This is the face of a serving robot's head. Zero is the middle of the glass's front; x across, y up the glass, depths behind it.
- Touchscreen: glass 364 by 192 by 2 mm, corners 53, to lie flush, held by stretch-release foam tape so that a cracked one comes out; display 282 by 168, reaching 8 mm deep.
- Electronics plate: depth 15, fixed at x ±152, y 62 and −52.
- Roof shell: continues the outer surface behind a seam at depth 16, which turns backwards below y −22. Its 3.5 mm flange has its front face at depth 14 and is fixed at (±132, 90) and (±176.5, −8). It ends in the seam's bend; below that the roof has no flange.
- Stereo camera: lenses span 38 mm, front at y −98, depth 22, looking down along y with a wide view.
- Light ring below: its top face lies 2.8 mm above a plane that in side view stands at 19 degrees to the glass, 75 mm deep at y 0, shallower downwards.
- No visible screws; 1,500 a year.

With no screws in view, the electronics plate and the roof are fixed from behind. Eight bosses, 6.5 mm across, stand inside: four end at depth 15 for the electronics plate and four at 14 for the roof's flange. Their 2.2 mm pilots take tapping screws straight into the ABS, so there are no inserts.

The glass lies in a 2.5 mm recess with 0.3 mm all round: 2 mm for the glass and 0.5 mm for the foam tape under it. In a recess of only its own thickness it would stand 0.5 mm proud. Behind the recess the front is still 2.5 mm thick, with an opening 0.5 mm larger than the display on each side.

The moulding is drawn out along the screen's normal, which suits recess, bosses and opening alike. Only the camera's window points another way, so a slide forms it. It flares outwards, most towards the sides, to keep its edges out of a wide view.

At the seam a thin lip laps 1.6 mm over the roof's flange with 0.3 mm of play. Down to the bend it lines up the two surfaces and hides the inside behind a 0.4 mm joint. Below the bend it has no flange to lap: for some 50 mm on each cheek nothing lines up the surfaces, and the joint is open to the inside. A 1.5 mm strip of black ABS must be glued inside the roof's cheek there, standing 6 mm past its edge. It then lies behind this part's cheek, lines up the two and closes the joint. Since the cheeks widen backwards, this part still goes on from the front. The model still lacks this strip.

The part in CadQuery (millimetres):

```python
"""Screen housing."""

import math
import cadquery as cq

WALL = 3
PILOT = {2.9: 2.3, 4.2: 3.3}  # for tapping screws in ABS
LINE_HEIGHT = 5.6
HEAD_LINE = [(-400, 1046), (-191, 1234, 70), (400, 1234)]
SCREEN_AT, SCREEN_LEAN, SCREEN_GLASS = (-267.5, 1260), 29, (364, 192, 53)
SEAM_DEPTH, SEAM_GAP = 16, 0.4
SEAM = [(150, -SEAM_DEPTH), (-22, -SEAM_DEPTH, 12), (-44, -120)]  # behind the screen housing: (up the screen, out of the screen)
SEAM_LAP = 2
SEAM_PLAY = 0.3
SEAM_SCREWS = [(x, y) for half, y in ((132, 90), (176.5, -8)) for x in (half, -half)]
HEAD_ROWS = [  # top y, top z, lean, depth, half width at the top and the bottom, shoulder's width and height, bottom radius
    (-227, 1353, 29, 199, 186, 184, 57, 58, 58),
    (-218.5, 1348.5, 29, 202, 187, 187, 58, 58, 60),
    (-188, 1333, 29, 214, 191, 199, 61, 58, 66),
    (-174, 1326, 29, 218, 194, 211, 63, 58, 70),
    (-154, 1316, 29, 206, 197, 231, 66, 58, 60),
    (-123, 1301, 28, 165, 197, 237, 70, 58, 42),
    (-80, 1286, 22, 122, 196, 239, 72, 54, 30),
    (-30, 1276, 13, 96, 197, 241, 73, 48, 22),
    (40, 1271, 4, 82, 198, 241, 74, 44, 18),
    (130, 1271, 0, 80, 198, 241, 74, 44, 18),
    (205, 1271, 0, 80, 198, 241, 74, 44, 18),
    (232, 1270, 0, 79, 197, 242, 73, 43, 18),
    (254, 1264, 0, 73, 196, 238, 70, 38, 18),
    (270, 1255, 0, 65, 192, 230, 64, 31, 18),
    (283, 1243, 0, 56, 188, 222, 52, 21, 17),
    (292, 1231, 0, 48, 172, 200, 42, 15, 16),
]


def polar(length, degrees):
    return cq.Vector(length * math.cos(math.radians(degrees)), length * math.sin(math.radians(degrees)))


def mix(pair, share):
    return pair[0] + (pair[1] - pair[0]) * share


def stadium(length, width, u=0, v=0):
    u0, u1, v0, v1, r = u - length / 2, u + length / 2, v - width / 2, v + width / 2, width / 2
    return [(u1, v0, r), (u1, v1, r), (u0, v1, r), (u0, v0, r)]


def outline(corners, inset=0.0):
    """The closed wire through the corners, each side moved inward by inset."""
    points = [cq.Vector(*c[:2]) for c in corners]
    hand = math.copysign(1, sum(a.cross(b).z for a, b in zip(points, points[1:] + points[:1])))
    runs = []
    for k, (point, corner) in enumerate(zip(points, corners)):
        a, b = (point - points[k - 1]).normalized(), (points[(k + 1) % len(points)] - point).normalized()
        turn = math.atan2(a.cross(b).z, a.dot(b))
        point = point + cq.Vector(-a.y - b.y, a.x + b.x) * (hand * inset / (1 + a.dot(b)))
        radius = max(corner[2] - inset * hand * math.copysign(1, turn), 0) if corner[2:] else 0
        reach = radius * math.tan(abs(turn) / 2)
        middle = point + (b - a).normalized() * (radius / math.cos(turn / 2) - radius) if radius else None
        runs.append((point - a * reach, middle, point + b * reach))
    edges = []
    for k, (start, middle, end) in enumerate(runs):
        following = runs[(k + 1) % len(runs)][0]
        if middle is not None:
            edges.append(cq.Edge.makeThreePointArc(start, middle, end))
        if (following - end).Length > 1e-6:
            edges.append(cq.Edge.makeLine(end, following))
    return cq.Wire.assembleEdges(edges)


def side_prism(corners, inset=0.0):
    """The outline in the side view, carried across the whole width."""
    wire = outline(corners, inset).moved(cq.Location(cq.Plane.named("YZ", (-400, 0, 0))))
    return cq.Solid.extrudeLinear(wire, [], cq.Vector(800, 0, 0))


def rounded_block(width, height, radius, z0, z1):
    return (
        cq.Workplane("XY", origin=(0, 0, z0))
        .box(width, height, z1 - z0, centered=(True, True, False))
        .edges("|Z")
        .fillet(radius)
    )


def rods(d, places, z0, z1, draft):
    """Upright cones for holes and bosses, widening from z0 toward z1."""
    length = abs(z1 - z0)
    rod = cq.Solid.makeCone(
        d / 2,
        d / 2 + length * math.tan(math.radians(draft)),
        length,
        cq.Vector(0, 0, z0),
        cq.Vector(0, 0, z1 - z0),
    )
    return cq.Workplane("XY").pushPoints(places).eachpoint(lambda loc: rod.moved(loc))


def below(line, lift=0.0):
    """All that lies under a line of the side view, raised square to itself by lift."""
    return side_prism([*line, (line[-1][0], -200), (line[0][0], -200)], -lift)


def eased(rows, count, by):
    """Rows at even steps on curves that pass through the given ones and never overshoot; the first `by` columns measure the step."""
    steps = [math.dist(a[:by], b[:by]) for a, b in zip(rows, rows[1:])]
    rates = [[(v - u) / h for u, v in zip(a, b)] for a, b, h in zip(rows, rows[1:], steps)]
    slopes = [rates[0], *([2 * p * q / (p + q) if p * q > 0 else 0 for p, q in zip(a, b)] for a, b in zip(rates, rates[1:])), rates[-1]]
    for i in range(count):
        s, k = i * sum(steps) / (count - 1), 0
        while k < len(steps) - 1 and s > steps[k]:
            s, k = s - steps[k], k + 1
        t, h = s / steps[k], steps[k]
        yield [(1 + 2 * t) * (1 - t) ** 2 * a + t * (1 - t) ** 2 * h * p + t * t * (3 - 2 * t) * b + t * t * (t - 1) * h * q for a, b, p, q in zip(rows[k], rows[k + 1], slopes[k], slopes[k + 1])]


def bend(a, b, c, weight=0.71, count=20):
    """A conic from a to c, tangent to the lines that meet in b."""
    points = []
    for i in range(count + 1):
        t = i / count
        u, v, w = (1 - t) ** 2, 2 * t * (1 - t) * weight, t * t
        points.append((a * u + b * v + c * w) * (1 / (u + v + w)))
    return cq.Edge.makeSpline(points)


def sculpted(grid, inset):
    """A smooth symmetric solid through rows of points that run round its +x half; inset moves its surface inward. The end rows are flat."""
    flip, wires = lambda p: cq.Vector(-p.x, p.y, p.z), []
    inward = math.copysign(inset, -(grid[1][len(grid[0]) // 2] - grid[0][len(grid[0]) // 2]).cross(grid[0][-1] - grid[0][0]).x)
    for i, row in enumerate(grid):
        before, after, ring = grid[max(i - 1, 0)], grid[min(i + 1, len(grid) - 1)], [flip(row[1]), *row, flip(row[-2])]
        normals = [(after[k] - before[k]).cross(ring[k + 2] - ring[k]).normalized() for k in range(len(row))]
        points = [p + n * inward for p, n in zip(row, normals)]
        if i in (0, len(grid) - 1):
            axis = cq.Vector(1, 0, 0).cross(row[-1] - row[0]).normalized()
            level = sum(p.dot(axis) for p in points) / len(points)
            points = [p + axis * (level - p.dot(axis)) for p in points]
        ways = [cq.Vector(way * (points[a] - points[b]).Length, 0, 0) for way, a, b in ((1, 1, 0), (-1, -1, -2))]
        halves = (points, ways), ([flip(p) for p in reversed(points)], ways[::-1])
        wires.append(
            cq.Wire.assembleEdges(
                [cq.Edge.makeSpline(through, tangents=ends, parameters=list(range(len(row))), scale=False) for through, ends in halves]
            )
        )
    return cq.Solid.makeLoft(wires)


GAP = LINE_HEIGHT / 2
SCREEN = cq.Plane(  # y up the glass, z out of it
    origin=(0, *SCREEN_AT),
    xDir=(1, 0, 0),
    normal=(0, -math.cos(math.radians(SCREEN_LEAN)), math.sin(math.radians(SCREEN_LEAN))),
)
GLASS, DISPLAY, SEAM_SEAT = 2, (282, 168), SEAM_LAP - SEAM_DEPTH
TAPE = 0.5  # the foam tape under the glass
BRACKET_DEPTH, BRACKET_SCREWS = 15, [(x, y) for x in (152, -152) for y in (62, -52)]
CHIN_WINDOW, CHIN_MOUTH, CHIN_WINDOW_DEPTH = (56, 9), (112, 29), 22  # it flares, most toward the sides


def head_dome(inset):
    """The head above the light line, lofted through sections that fan out from the screen's plane to the upright."""
    grid = []
    for y, z, lean, depth, top, bottom, shoulder, drop, radius in eased(HEAD_ROWS, 44, 2):
        side = lambda down: cq.Vector(mix((top, bottom), down / depth), down)
        half = cq.Wire.assembleEdges(
            [
                cq.Edge.makeLine(cq.Vector(0, 0), cq.Vector(top - shoulder, 0)),
                bend(cq.Vector(top - shoulder, 0), side(0), side(drop)),
                cq.Edge.makeLine(side(drop), side(depth - radius)),
                bend(side(depth - radius), side(depth), cq.Vector(bottom - radius, depth)),
                cq.Edge.makeLine(cq.Vector(bottom - radius, depth), cq.Vector(0, depth)),
            ]
        )
        down = polar(1, 270 - lean)
        grid.append([cq.Vector(p.x, y + down.x * p.y, z + down.y * p.y) for p in half.positions([k / 39 for k in range(40)])])
    return sculpted(grid, inset)


def before_seam(lift=0.0):
    """The screen housing's side of the seam, in the screen's coordinates."""
    return side_prism([*SEAM, (-200, SEAM[-1][1]), (-200, 100), (SEAM[0][0], 100)], -lift)


def chin_window():
    """The stereo camera's window under the screen, in the screen's coordinates."""
    wires = [
        outline(stadium(*size, 0, -CHIN_WINDOW_DEPTH)).moved(cq.Location(cq.Plane.named("XZ", (0, -down, 0))))
        for down, size in ((97, CHIN_WINDOW), (125, CHIN_MOUTH))
    ]
    return cq.Solid.makeLoft(wires, True)


def housing_body(inset):
    """The front of the head, in the screen's coordinates."""
    front = cq.Workplane("XY", origin=(0, 0, -100)).box(
        520, 320, 100 - inset * (WALL + GLASS) / WALL, centered=(True, True, False)
    )
    return cq.Workplane(obj=SCREEN.toLocalCoords(head_dome(inset))).intersect(front)


def make_screen_housing():
    """Drawn about the middle of the glass, z out of the screen. Its rebate lies over the roof's flange."""
    rebate = housing_body((WALL - SEAM_PLAY) / 2).cut(before_seam(-SEAM_LAP - SEAM_PLAY))
    width, height, radius = SCREEN_GLASS
    housing = (
        housing_body(0)
        .faces(">Z")
        .edges()
        .fillet(4)
        .cut(housing_body(WALL))
        .cut(SCREEN.toLocalCoords(below(HEAD_LINE, GAP)))
        .intersect(before_seam(-SEAM_GAP))
        .cut(rebate)
        .cut(rounded_block(width + 2 * 0.3, height + 2 * 0.3, radius + 0.3, -GLASS - TAPE, 1))
        .cut(rounded_block(DISPLAY[0] + 2 * 0.5, DISPLAY[1] + 2 * 0.5, 2 + 0.5, -8, 0))
    )
    for places, seat in ((BRACKET_SCREWS, -BRACKET_DEPTH), (SEAM_SCREWS, SEAM_SEAT)):
        housing = housing.union(rods(6.5, places, seat, -GLASS - 1, 1))
        housing = housing.cut(rods(PILOT[2.9] - 0.1, places, -GLASS - 2, seat, 0.6))
    return housing.cut(chin_window())


result = make_screen_housing()
```
